All switchgear of a cart's control box is wired on one plate at the bench, then dropped into the box. The datum is the plate's centre, x across and y to the back.

- Room 484 x 336, from y -218 to 118. An isolator hangs over the front, its terminals back to y -138. Higher up than the plate's place, the heads of the slides' screws stand 3.7 in from each side wall, at y -165, -35 and 95; they are in before the plate.
- Sits on four M4 stand-offs, 10 long, of which 8 stand above the box's floor, at 460 x 200.
- Units on M4 x 8 screws through 3 mm feet, as centre and pitch: controller (-148, -15), 140 x 146; main fuse (-30, -35), 100 in y; control fuse (12, -35), 56 in y; contactor (-18, 70), 72 in x; converter (75, 52) and receiver (175, 52), 90 in y.
- Relay board on four press-in M3 stand-offs with 4.2 shanks: (135, -55), 140 x 80.
- About 3 kg, on a jolting cart.
- 50 a year.

The units have to go on and come off from above, with the plate already in the box, so loose nuts underneath are out. The plate itself carries the threads. At 4 mm it gives an M4 screw a full diameter of thread: an 8 mm screw passes the 3 mm foot, fills the plate and ends 1 mm below, free above the box's floor.

The outline is 472 x 220 with 5 mm corners. That leaves 6 mm to each side wall and 8 at the back, and the front edge stays 28 mm behind the isolator's terminals. The width comes from the way down, where the plate has to pass the heads of the slides' screws. At 476 it would have only 0.3 mm a side there, which a folded box can easily take up. At 472 it has 2.3 mm a side, and still leaves 3.75 mm of steel outside the fixing holes.

I laser-cut it from galvanised DX51D, which needs no paint. The fourteen holes for the units are then drilled and tapped. The four fixing holes are 4.5 mm clearance, and the four for the board's stand-offs are 4.2 mm to press them in.

The part in FreeCAD (millimetres):

```python
"""Gear plate."""

import FreeCAD as App
import Part
from FreeCAD import Vector

CLEAR = {3: 3.4, 4: 4.5, 5: 5.5, 6: 6.6, 8: 9, 10: 11, 12: 13}
PLATE = (472, 220, 4)  # on its way down it passes the heads of the slides' screws, 476.6 apart
PLATE_BACK = 220
PLATE_PITCH = (460, 200)
CONTROLLER = ((-148, 205), (160, 130, 60), (140, 146))
FUSE = ((-30, 185), (30, 84, 56), (0, 100))
CONTROL_FUSE = ((12, 185), (20, 40, 30), (0, 56))
CONTACTOR = ((-18, 290), (56, 46, 60), (72, 0))
CONVERTER = ((75, 272), (74, 74, 32), (0, 90))
RECEIVER = ((175, 272), (96, 74, 45), (0, 90))
BOARD_AT = (135, 165)
BOARD_PITCH = (140, 80)
STANDOFF = {3: 4.2, 4: 7.1}
BOTH = (1, -1)


def grid(pitch, centre=(0, 0)):
    """The corners of a rectangle of holes; two holes where one pitch is 0."""
    return list(dict.fromkeys((centre[0] + i * pitch[0] / 2, centre[1] + j * pitch[1] / 2) for i in BOTH for j in BOTH))


GEAR_SCREWS = [place for centre, _, pitch in (CONTROLLER, FUSE, CONTROL_FUSE, CONTACTOR, CONVERTER, RECEIVER) for place in grid(pitch, centre)]

plate = Part.makeBox(*PLATE, Vector(-PLATE[0] / 2, -PLATE[1] / 2, 0))
plate = plate.makeFillet(5, [e for e in plate.Edges if e.BoundBox.ZLength > PLATE[2] / 2])

holes = []
for d, places in ((CLEAR[4], grid(PLATE_PITCH, (0, PLATE_BACK))), (4, GEAR_SCREWS), (STANDOFF[3], grid(BOARD_PITCH, BOARD_AT))):
    for x, back in places:
        holes.append(Part.makeCylinder(d / 2, PLATE[2] + 2, Vector(x, back - PLATE_BACK, -1)))

result = plate.cut(holes)
Part.show(result)
```
